When a car charger's connector is parked in its holster, something must keep it there, yet let it go on a straight pull without a button. Parking and drawing may take 100 N at most; aim for 10 to 30. That happens about daily, for many years, outdoors and wet, at -25 to 40 °C.

Sizes are in mm from the holster's axis (y up) and its floor (z towards the mouth).

- **Connector:** slides in along z until its rim meets the floor. Its flat top then lies at y = 23.0 at the rim, rising to 23.2 at z = 17. A pocket in this flat is 13 wide, from z = 17 to 25, with its bottom at y = 20.8.
- **Holster:** above the flat a channel, 13 wide, reaches y = 37 and runs from the floor to z = 34.5. A hole in the floor at y = 32 takes a 2.9 screw.

Make 4,000 a year.

A leaf with a V that drops into the pocket needs no pivot and no button. Both flanks slope at 45°, so a push or a pull along the axis lifts it.

The V reaches y = 21.2, which is 2 mm into the pocket and 0.4 mm off its bottom. It sits at z = 20, where its flank just touches the pocket's edge. As drawn, the parked connector has no play along its axis, but nothing presses the flank on: a root bent 1° off can leave 20 × tan 1° = 0.35 mm.

The strip is 0.5 mm thick and 12 mm wide, on an arm of 20 mm. The foot bends too: from the arm to the edge of the screw's head, 5.5 mm across, it is free for 4.5 mm, or 3.5 mm once the rounded corner is taken off. Lifting the V 2 mm takes about 190,000 × 0.125 × 2 / (20² × (20 / 3 + 3.5)) = 12 N. The 45° flank turns that into a similar pull, plus friction, near the low end of the 10 to 30 N aimed for. The root sees about 12 × 20 / 0.5 = 480 MPa, so it must be hard 301; soft stainless would stay bent. 301 also bears the wet.

Bends have an inner radius of 2 mm, four thicknesses, because hard strip cracks in tighter ones. The blank is laser cut, bent and tumbled, so that its edges do not scrape the connector.

The model, in build123d:

```python
"""Catch spring. A leaf whose V drops into the connector's lock pocket; both flanks slope at 45 degrees."""

from build123d import *

M3_CLEAR = 3.2
CHANNEL_TOP = 37
SPRING_SCREW_Y = 32
SPRING_W = 12
SPRING_T = 0.5
SPRING_R = 2
SPRING_ARM = 24.75
SPRING_DIP = 20.5
SPRING_AT = 20


def folded(corners, t, r=None):
    """Section of a bent sheet whose middle line has these corners."""
    points, r = [Vector(p) for p in corners], r or t
    ways = [(b - a).normalized() for a, b in zip(points, points[1:])]
    turns = list(zip(ways[:1] + ways, ways + ways[-1:]))
    sides = {side: [p + Vector(-u.Y - v.Y, u.X + v.X) * (side * t / 2 / (1 + u.dot(v))) for p, (u, v) in zip(points, turns)] for side in (1, -1)}
    with BuildSketch() as section:
        Polygon(*sides[1], *sides[-1][::-1], align=None)
        for side, edge in sides.items():
            for corner, (u, v) in zip(edge[1:-1], turns[1:-1]):
                fillet(section.vertices().sort_by_distance(corner)[0], r if side * u.cross(v).Z > 0 else r + t)
    return section.sketch


def holes(plane, deep, *groups):
    """Through holes in a wall, each group a diameter and its places."""
    with BuildSketch(plane) as circles:
        for d, places in groups:
            with Locations(*places):
                Circle(d / 2)
    extrude(circles.sketch, deep, mode=Mode.SUBTRACT)


m, drop = SPRING_T / 2, SPRING_ARM - SPRING_DIP
with BuildPart() as spring:
    with BuildSketch(Plane.YZ):
        add(folded([(CHANNEL_TOP - 0.5, m), (SPRING_ARM, m), (SPRING_ARM, SPRING_AT - drop), (SPRING_DIP, SPRING_AT),
                    (SPRING_ARM + 1, SPRING_AT + drop + 1)], SPRING_T, SPRING_R))
    extrude(amount=SPRING_W / 2, both=True)
    holes(Plane.XY, SPRING_T, (M3_CLEAR, [(0, SPRING_SCREW_Y)]))

result = spring.part
```
